- Stiffens a flat ring-shaped heat shield that closes the underside of a satellite round its rocket motor.
- The shield is titanium foil, 0.3 mm thick, screwed down on radii of 518 and 1,026 mm.
- On the rib's side of the foil, the supports cover everything inside radius 525 and outside 1,017 mm.
- Ribs lie along the radius, 22 degrees apart on each half of the shield.
- The motor's burn: up to 11 g square to the foil, and radiant heat from the nozzle.
- The foil must not buckle because the rib grows differently.
- 36 a year.

Foil of 0.3 mm can't span half a metre under 11 g, so each rib carries a strip about 0.3 m wide. With its own weight that makes 51 N/m, and 51 × 0.508² / 8 = 1.6 N m at mid-span.

An angle of 0.5 mm sheet, 12 mm wide and 20 mm high, has a section modulus of about 50 mm³ and sees 33 MPa. The upright leg gives the stiffness, and the 12 mm foot gives a flat strip to weld to the foil.

It is titanium like the shield, so both grow alike when the nozzle heats them, and they can be welded. The blank is cut by laser and folded once, with an inside radius of 1 mm. At 486 mm it runs from radius 528 to 1,014 and stays 3 mm clear of both supports.

CAD program (CadQuery, mm):

```python
"""Shield rib. The foil lies under it at z = 0; y runs outward along the radius, and y = 0 is at radius 528."""

import cadquery as cq

SHIELD_RIB = (12, 20)
SHIELD_RIB_T = 0.5
SHIELD_RIB_R = (528, 1014)

SHIELD_RIB_L = SHIELD_RIB_R[1] - SHIELD_RIB_R[0]

t = SHIELD_RIB_T
bend = 2 * t
x, h = SHIELD_RIB[0] / 2, SHIELD_RIB[1]

rib = (
    cq.Workplane("XZ")
    .moveTo(-x, 0)
    .lineTo(x - t - bend, 0)
    .tangentArcPoint((x, t + bend), relative=False)
    .lineTo(x, h)
    .lineTo(x - t, h)
    .lineTo(x - t, t + bend)
    .tangentArcPoint((x - t - bend, t), relative=False)
    .lineTo(-x, t)
    .close()
    .extrude(-SHIELD_RIB_L)
)

result = rib
```
